- The part closes the top of a drone's channel-shaped frame, so that the frame resists twist, and lets warm air out of the electronics below.
- Datum: middle of the frame; z = 0 on the tops of the end beams, where the part rests.
- Channel: 1 mm aluminium, 184 long, 48 wide outside; its side flanges end at z -1.2.
- Threads in the flanges: M2.5 at x -45, 0 and 45, z -6, on both sides.
- Threads in the beams: M2.5 at x ±82, y ±19.
- Screw heads on the flanges, 5.7 across, at x ±76 and ±88, z -8.5, must stay free.
- Room: 0.9 above z = 0 along the middle, under a solid floor of the top cover, 19.4 wide, from x -92 to 64; 4.1 above z = 0 elsewhere; 1.9 outside each flange.
- Load: 7 N·m of twist between the ends, in a landing on two diagonal feet.
- 100 a year; every gram counts.

A closed box carries twist as shear round its walls. Here it encloses about 740 mm², so 7 N·m gives 7,000 / (2 × 740) = 4.7 N/mm, or roughly 9 MPa in a 0.5 mm sheet, and 22 MPa between a pair of vents, if the 21 mm of sheet there carries it all. That thickness is enough, and it stays inside the 0.9 mm of headroom.

5052 bends without cracking at a 1 mm inside radius, and laser cutting and a brake need no special tools. Two skirts grip the channel from outside and take three screws a side; four more screws tie the ends to the beams, so the shear has a way in and out. The skirts are 9.5 mm deep over the middle 104 mm. Towards the ends they shrink to 4.5 mm and pass 1.1 mm above the screw heads there.

The vents are four pairs of lengthwise slots, 22 long and 10 wide, at y ±15.5. A pair leaves 21 mm of sheet between its slots and 3.5 mm on each side. Four round 22 mm vents down the middle would hardly let the warm air out: the cover's floor hangs 0.4 mm above the sheet and would hide three of them but for a sliver 1.3 mm wide on each side, so that slivers and gap would open only some 37 of each vent's 380 mm². The slots lie 0.8 mm clear of that floor, and a pair opens 397 mm². The vents also set the frame's twisting mode: round ones put it at 36 Hz, and with the slots it must be worked out anew.

CAD program (CadQuery, mm):

```python
"""Lid. Closes the deck to a box, which carries the twist between the front and the rear arms. Its ends are screwed down on the beams' prongs.
The vents cool the modules, and lie beside the top cover's floor, which would all but shut them in the middle. They also set the frame's stiffness and its twisting mode.
Round 22 vents give 500 N m/rad and 36 Hz, above the attitude loop and below the hovering rotors; with the slots, both must be worked out anew"""

import cadquery as cq

SIDES = (1, -1)
CLEAR_M25 = 2.9
DECK_LENGTH = 184
DECK_HALF = 24
LID_Z, LID_T, LID_R, LID_SKIRT, LID_SKIRT_X, LID_LIP = 10, 0.5, 1, 9.5, 52, 4.5
LID_VENT_X, LID_VENT_Y, LID_VENT_SIZE = (-60, -20, 20, 60), 15.5, (22, 10)  # slots, clear of the top cover's floor
LID_SCREW_X = (-45, 0, 45)
LID_SCREW_Z = 4
LID_POST_X = 82
LID_POST_Y = 19


def channel(half, top, radius):
    """A block along the deck, from the skirt's foot up to top, with rounded upper edges."""
    return (
        cq.Workplane("XY", origin=(0, 0, -LID_SKIRT))
        .box(DECK_LENGTH, 2 * half, LID_SKIRT + top, centered=(True, True, False))
        .edges("|X and >Z")
        .fillet(radius)
    )


outer = DECK_HALF + LID_T
part = channel(outer, LID_T, LID_R + LID_T).cut(channel(DECK_HALF, 0, LID_R))

ends = (
    cq.Workplane("XY", origin=(0, 0, -LID_SKIRT))
    .pushPoints([(a * (LID_SKIRT_X + DECK_LENGTH) / 2, 0) for a in SIDES])
    .rect(DECK_LENGTH - LID_SKIRT_X, 2 * outer)
    .extrude(LID_SKIRT - LID_LIP)
)
vents = (
    cq.Workplane("XY")
    .pushPoints([(x, s * LID_VENT_Y) for x in LID_VENT_X for s in SIDES])
    .slot2D(*LID_VENT_SIZE)
    .extrude(LID_T)
)
posts = (
    cq.Workplane("XY")
    .rect(2 * LID_POST_X, 2 * LID_POST_Y, forConstruction=True)
    .vertices()
    .circle(CLEAR_M25 / 2)
    .extrude(LID_T)
)
pins = (
    cq.Workplane("XZ")
    .pushPoints([(x, LID_SCREW_Z - LID_Z) for x in LID_SCREW_X])
    .circle(CLEAR_M25 / 2)
    .extrude(outer, both=True)
)

result = part.cut(ends).cut(vents).cut(posts).cut(pins)
```
